- Joins the plastic base cover of a desktop arm to its metal base plate, at four places round the rim.
- Cover: ABS, 2.5 mm thick. Measured from the base's centre, its inner wall has a radius of 104.1 mm at the plate's top and leans inward by 1° going up. No screw may show outside.
- Plate: flat top. An M3 countersunk screw comes up through it at 92 mm radius and stands 4 mm proud.
- Load: someone lifts the 5 kg arm by its cover, with two of the four places carrying, so 25 N each. The cover comes off for service.
- Indoors, dry.
- 320 a year.

The block has to hold a screw that is undone for service, and hang on a thin wall without piercing it. I make it of ABS, like the cover, so that the two can be cemented.

Its back follows the wall's radius and 1° lean, which keeps the glue line even. At 20 mm wide and 14 mm high it offers about 280 mm² of bond, so 25 N gives only 0.09 MPa of shear. The screw pulls 12 mm inside the wall, though, and if the bond alone takes that 300 N mm, its edge sees 300 / (20 × 14² / 6) = 0.46 MPa of peel. That is still little for cemented ABS, which holds several MPa.

The underside stands flat on the plate. A 4 mm hole, 5 mm deep, takes a 4 mm long M3 insert, because a thread in bare plastic would wear. A 3.4 mm hole continues to the top. Towards the base's centre, 2.5 mm of plastic remains beside the insert.

At 320 a year a mould does not pay. The block is printed solid from filament with the hole upright, so the hole stays round and needs no support.

The part in FreeCAD (millimetres):

```python
"""Cover block."""

import math
import FreeCAD as App
import Part
from FreeCAD import Vector

DRAFT = 1  # degrees that the walls of the large covers lean
LEAN = math.tan(math.radians(DRAFT))
CLEARANCE = {2: 2.4, 2.5: 2.9, 3: 3.4, 4: 4.5}
BASE_R = 106.7
BASE_WALL = 2.5
SKIRT_Z = 3
FOOT_H = 1
PLATE_T = 6
PLATE_TOP = FOOT_H + PLATE_T
COVER_SCREW_R = 92
COVER_BLOCK = (20, 14)


def bore(d, depth, point):
    return Part.makeCylinder(d / 2, depth, point)


def block(x, y, z):
    return Part.makeBox(x[1] - x[0], y[1] - y[0], z[1] - z[0], Vector(x[0], y[0], z[0]))


def wall_r(z):
    """The inside radius of the base cover's skirt."""
    return BASE_R - BASE_WALL - (z - SKIRT_Z) * LEAN


width, high = COVER_BLOCK
piece = Part.makeCone(wall_r(PLATE_TOP), wall_r(PLATE_TOP + high), high)
piece.rotate(Vector(0, 0, 0), Vector(0, 0, 1), 180)  # keeps the cone's seam out of the block
piece = piece.common(block((COVER_SCREW_R - 4.5, BASE_R), (-width / 2, width / 2), (0, high)))
screw = Vector(COVER_SCREW_R, 0, 0)
piece = piece.cut(bore(4, 5, screw))  # for an M3 insert
piece = piece.cut(bore(CLEARANCE[3], high, screw))

result = piece.removeSplitter()
Part.show(result)
```
